A robot car measures how far each wheel rolls by counting light pulses at the wheel's shaft. This part interrupts the light. Datum: the shaft's free end at z = 0, z along the shaft; mm.

- One pulse per 12 mm of travel or finer, with a 65 wheel.
- Shaft: 5.4 round with flats 3.7 apart; the flats end at z 6.8 in a full round, which is the stop.
- Optical fork: 5 gap centred on z 1.2. The infrared beam is 9.1 from the axis, through an aperture 0.8 wide and 2 high (radially). The fork's bridge is 14.9 from the axis.
- A motor strap passes 13.0 from the axis.
- A circuit board lies across the shaft, 11.5 to 13.1 from the axis. Over the shaft it has a window 20.6 long and 6 wide (along z), centred on z 1.2, into which the part may reach.
- 200 rpm, no load beyond its own inertia; must not slip or creep along the shaft.
- Indoors. Two per car, 10,000 a year.

A 65 mm wheel rolls 204 mm a turn, so 12 mm steps need at least 18 slots. Twenty give 10.2 mm.

The slots are 1.3 mm wide and run from radius 7.4 to 11, which covers the 2 mm high aperture with at least 0.7 mm to spare at each end. The webs between them are 1.0 mm at their narrowest. Slot and web are thus both wider than the 0.8 mm aperture, and the light switches fully.

The disc is 25 mm across, 0.5 mm clear of the strap, and 1.6 mm thick in the 5 mm gap. It is moulded in black ABS, whose pigment must block infrared.

A hub makes the part 6.4 mm long and stops it against the end of the flats, which sets the disc in the middle of the fork. The socket's flats drive with 0.1 mm of play. Four small ribs stand on a 5.3 mm circle and grip the 5.4 mm round, so neither glue nor a screw is needed.

The model, in build123d:

```python
"""Encoder disc. z = 0 here is its flat face, which sits at z 0.4 from the brief's datum, the shaft's free end."""

import math
from build123d import *

SIDES = (1, -1)  # left, right


def both(*places):
    return [(x, side * y) for x, y in places for side in SIDES]


PITCH = 2.54
DRAFT = 0.6
SHAFT_D = 5.4
SHAFT_FLAT = 3.7
SOCKET_PLAY, SOCKET_GRIP, SOCKET_RIB_D, SOCKET_RIB_PITCH, SOCKET_RIB_ANGLE = 0.1, 0.1, 0.6, 5.85, 30  # four crush ribs hold the disc on the shaft
DISC_D, DISC_T, DISC_SLOTS, DISC_SLOT, DISC_HUB = 25, 1.6, 20, (7.4, 11, 1.3), (8.2, 6.4)
ON_FLOOR = (Align.CENTER, Align.CENTER, Align.MIN)


def rounds(places, d, z, mode=Mode.ADD):
    with Locations(*[(x, y, min(z)) for x, y in places]):
        Cylinder(d / 2, abs(z[1] - z[0]), align=ON_FLOOR, mode=mode)


def grid(nx, ny, at=(0, 0), pitch=PITCH, pitch_y=None):
    return [(at[0] + (i - (nx - 1) / 2) * pitch, at[1] + (k - (ny - 1) / 2) * (pitch_y or pitch)) for i in range(nx) for k in range(ny)]


def turned(places, at, angle):
    c, s = math.cos(math.radians(angle)), math.sin(math.radians(angle))
    return [(at[0] + x * c - y * s, at[1] + x * s + y * c) for x, y in places]


def flatted(d, flat):
    """A circle with two flats across y."""
    with BuildSketch() as section:
        Circle(d / 2)
        Rectangle(d, flat, mode=Mode.INTERSECT)
    return section.sketch


def bosses(places, d, floor, top, mode=Mode.ADD):
    """Drafted bosses that narrow from floor to top."""
    height = abs(top - floor)
    radii = (d / 2 + height * math.tan(math.radians(DRAFT)), d / 2)
    with Locations(*[(x, y, min(floor, top)) for x, y in places]):
        Cone(*(radii if top > floor else radii[::-1]), height, align=ON_FLOOR, mode=mode)


def shaft_socket(z, depth):
    """A push fit on the TT shaft, with a lead-in: the flats drive, and ribs grip the round. depth is signed along z from the mouth."""
    extrude(Plane.XY.offset(z) * flatted(SHAFT_D + SOCKET_PLAY, SHAFT_FLAT + SOCKET_PLAY), depth, mode=Mode.SUBTRACT)
    rounds(both(*turned(grid(2, 1, pitch=SOCKET_RIB_PITCH), (0, 0), SOCKET_RIB_ANGLE)), SOCKET_RIB_D, (z, z + depth))
    extrude(Plane.XY.offset(z) * flatted(SHAFT_D - SOCKET_GRIP, SHAFT_FLAT), depth, mode=Mode.SUBTRACT)
    extrude(Plane.XY.offset(z) * flatted(SHAFT_D + 0.6, SHAFT_FLAT + 0.6), math.copysign(0.7, depth), taper=30, mode=Mode.SUBTRACT)


inner, outer, width = DISC_SLOT
with BuildPart() as disc:
    with BuildSketch():
        Circle(DISC_D / 2)
        with PolarLocations((inner + outer) / 2, DISC_SLOTS):
            Rectangle(outer - inner, width, mode=Mode.SUBTRACT)
    extrude(amount=DISC_T)
    bosses([(0, 0)], DISC_HUB[0], DISC_T, DISC_HUB[1])
    shaft_socket(DISC_HUB[1], -DISC_HUB[1])

result = disc.part
```
